In a hand-operated water valve, a hard anodised ball of 70 mm with a 42 mm port floats between two seats, and has to shut tight at up to 12 bar yet turn with no more than 12 N m at 8 bar. Each seat lies in a pocket of 56.1 mm bore that begins 23.5 mm from the ball's centre and ends on a flat floor at 33.4 mm, round a 42 mm waterway. The valve may stand in the cold or near a fire, the water can be dirty, and 50 seats a year are needed.

PTFE slides on the ball with little friction and needs no grease, which keeps the handle light. But it creeps, and grows more with heat than the metal round it, so a seat clamped hard would leak cold and jam warm.

The ring is therefore 0.4 mm shorter than its room. A step in its back, 1.6 mm deep, takes a 50 x 2.5 mm O-ring, which is squeezed to 2.0 mm. That seals the back, presses the seat on the ball with some 600 N, and gives way as the seat grows.

The face is turned to the ball's own 35 mm radius from the 42 mm bore out to 51 mm. On that land, 657 mm2 as seen along the pipe, the shut ball presses at 12 bar with about 2,450 + 600 N, or 4.6 MPa.

The outside is 56 mm. It is turned and parted from rod.

The model, in FreeCAD:

```python
"""Valve seat. The O-ring in its back seals it and presses it on the ball with about 600 N, and lets the PTFE grow when it is warm. At 8 bar the handle takes 9 N m, or 47 N."""

import math
import FreeCAD as App
import Part
from FreeCAD import Vector

PLUG_D = 70
PORT = 42
SEAT_RING = 56
SEAT_BACK = 33


lip, step = math.sqrt((PLUG_D / 2) ** 2 - 25.5**2), SEAT_BACK - 1.6
chamfer = 0.4

seat = Part.makeCone(SEAT_RING / 2 - chamfer, SEAT_RING / 2, chamfer, Vector(0, 0, lip))
seat = seat.fuse(Part.makeCylinder(SEAT_RING / 2, step - lip - chamfer, Vector(0, 0, lip + chamfer)))
seat = seat.fuse(Part.makeCylinder(24.9, SEAT_BACK - step, Vector(0, 0, step)))
seat = seat.cut(Part.makeSphere(PLUG_D / 2))
seat = seat.cut(Part.makeCylinder(PORT / 2, SEAT_BACK + 10))

result = seat.removeSplitter()
Part.show(result)
```
